Steel baskets stand on three graphite rails in a vacuum furnace. At full heat, steel that touches graphite takes up carbon and can melt. Each rail needs a cover that keeps the two apart.

- The rail is 20 mm wide, 60 high and 1219 long, with square edges. It is to be covered over its whole length.
- The basket has a flat grid bottom, 1100 long, and weighs up to 1130 kg. At worst one rail carries all of it.
- A loader lowers the basket from above. Its forks pass 55 from the rail's centre line.
- The cover must not slide off sideways, and must come off by hand when it is worn.
- The rail's height can be set to suit the cover.
- Up to 1315 °C, in vacuum and nitrogen.
- Three per furnace, 36 a year.

The cover needs a metal that stays solid on graphite at 1315 °C and doesn't pass carbon on quickly. Molybdenum does that. It is dear, so I use 1 mm sheet and let the rail carry the load. The full 1130 kg on one rail is 11085 / 1100 = 10.1 N/mm, which over the rail's 20 mm is only 0.50 MPa.

The part is a strip folded to a channel, 1219 long. It is bent warm, because molybdenum tends to crack when folded cold. Each side is folded through 107°, the second one over a bar that is then drawn out endways.

Inside, the channel is 30 wide at the top and 24 at the sides' lower edges, with bend radii of 2. The 2 mm of play on each side of the rail lets the two grow by different amounts. Upright sides 24 apart would leave exactly 20 mm of flat, so any shift within the play would bring a bend onto a square edge and tip the cap. That is why the sides lean in by 3: their lower edges touch the rail first. Each bend takes up 2.7 of the top, so the flat reaches 15 - 2.7 = 12.3 from the centre line, while the rail's edge comes no further than 10 + 2 = 12. The cap thus lies flat on the rail's full 20 mm wherever it sits.

Sides 10 deep keep it from sliding off, and nothing fastens it, so it lifts away by hand. At 30.6 wide outside, it stays 39.7 from the forks.

The part in build123d (millimetres):

```python
"""Rail cap. It keeps steel baskets off the graphite."""

from build123d import *

HEARTH_L = 1219
Z = Vector(0, 0, 1)
ADD = Mode.ADD


def outline(points):
    """A sketch through (u, v) or (u, v, corner radius)."""
    with BuildSketch() as sketch:
        Polygon(*[p[:2] for p in points], align=None)
        for u, v, radius in (p for p in points if len(p) == 3 and p[2]):
            fillet(sketch.vertices().sort_by_distance((u, v, 0))[0], radius)
    return sketch.sketch


def plate(shape, w0, w1, on=Plane.XY, mode=ADD):
    """Extrudes an outline or a sketch from w0 to w1 along the plane's normal."""
    plane = (Plane(on) if isinstance(on, Location) else on).offset(w0)
    extrude(plane * (outline(shape) if isinstance(shape, list) else shape), w1 - w0, dir=plane.z_dir, mode=mode)


def fold(points, t, r=None):
    """The section of a bent sheet: the metal lies left of the line through points, with inside radius r."""
    r, line, near, far = r or 1.5 * t, [Vector(*p) for p in points], [], []
    ways = [(b - a).normalized() for a, b in zip(line, line[1:])]
    for p, u, v in zip(line, ways[:1] + ways, ways + ways[-1:]):
        q, left = p + Z.cross(u + v) * (t / (1 + u.dot(v))), u.cross(v).Z
        near.append((p.X, p.Y, 0 if abs(left) < 1e-6 else r + t * (left > 0)))
        far.append((q.X, q.Y, 0 if abs(left) < 1e-6 else r + t * (left < 0)))
    return near + far[::-1]


with BuildPart() as piece:
    plate(fold([(-12, -10), (-15, 0), (15, 0), (12, -10)], 1, 2), 0, HEARTH_L, Plane.YZ)  # the sides lean in, and touch the rail before its edges reach the bends

result = piece.part
```
